- A bar slides inside a slotted aluminium tube on a camera jib. This part clamps it at any length, and stops it at both ends of its travel.
- Datum: the ledges beside the slot, facing outward. Below them the slot is 19 mm wide with round ends and 2 mm deep; above them the groove is 23 mm wide and 2.5 mm deep.
- A 9.97 mm stud on the bar passes through the part. The stud's full diameter starts 2.9 mm below the ledges, and the bar's face lies 3.5 mm below them.
- A disc spring, 20 mm outside and 10.2 mm inside, presses on the part from above with about 500 N, on its outer edge.
- When released, it must slide along freely with the stud.
- 2,000 a year; outdoor use, dry.

One stepped ring does both jobs. It is turned from stainless 303, which doesn't rust in an open slot and won't dent at the stops as a plastic ring would.

The lower boss is 18.9 mm across, 0.1 mm less than the slot, so it runs freely and meets the round slot ends over a wide arc. It reaches 2.7 mm below the ledges, past the slot's full 2 mm, and still clears the bar by 0.8 mm.

The rim is 22.6 mm across and overlaps each ledge by 1.8 mm. The two contact patches come to about 30 mm², so 500 N press with 17 MPa, which the aluminium bears. Most of the spring's edge presses above the slot, where the boss stiffens the ring to 3.9 mm. So a 1.2 mm rim is enough: 250 N a side shear it with 17 MPa. The bore is 10 mm.

The part in build123d (millimetres):

```python
"""Lock washer. Its boss runs in the tube's slot and stops at its ends; its rim grips the ledges.

z = 0 is the bar's axis and z points outward, so the ledges lie at z = 13.5.
"""

import math
from build123d import *

SLOT_W = 19
LEDGE_W = 23
LEDGE_Z = 13.5
BAR = 20
STUD_D = 10
LOCK_RIM = 1.2
LOCK_SPRING_Z, STUD_SHOULDER = LEDGE_Z + LOCK_RIM, BAR / 2 + 0.6


def nearest(shapes, *points):
    return [min(shapes, key=lambda s: math.dist(tuple(s.center())[: len(p)], p)) for p in points]


def turned(*outline):
    """Revolves a half section about z. A corner is (diameter, z), with a third number for a chamfer (positive) or a radius (negative)."""
    with BuildSketch(Plane.XZ) as half:
        Polygon(*[(p[0] / 2, p[1]) for p in outline], align=None)
        for d, z, edge in (p for p in outline if len(p) == 3):
            (chamfer if edge > 0 else fillet)(nearest(half.vertices(), (d / 2, z)), abs(edge))
    revolve(half.sketch, axis=Axis.Z)


boss, rim, under = SLOT_W - 0.1, LEDGE_W - 0.4, STUD_SHOULDER + 0.2
with BuildPart() as washer:
    turned((STUD_D, under), (boss, under, 0.4), (boss, LEDGE_Z), (rim, LEDGE_Z), (rim, LOCK_SPRING_Z, 0.2), (STUD_D, LOCK_SPRING_Z, 0.3))

result = washer.part
```
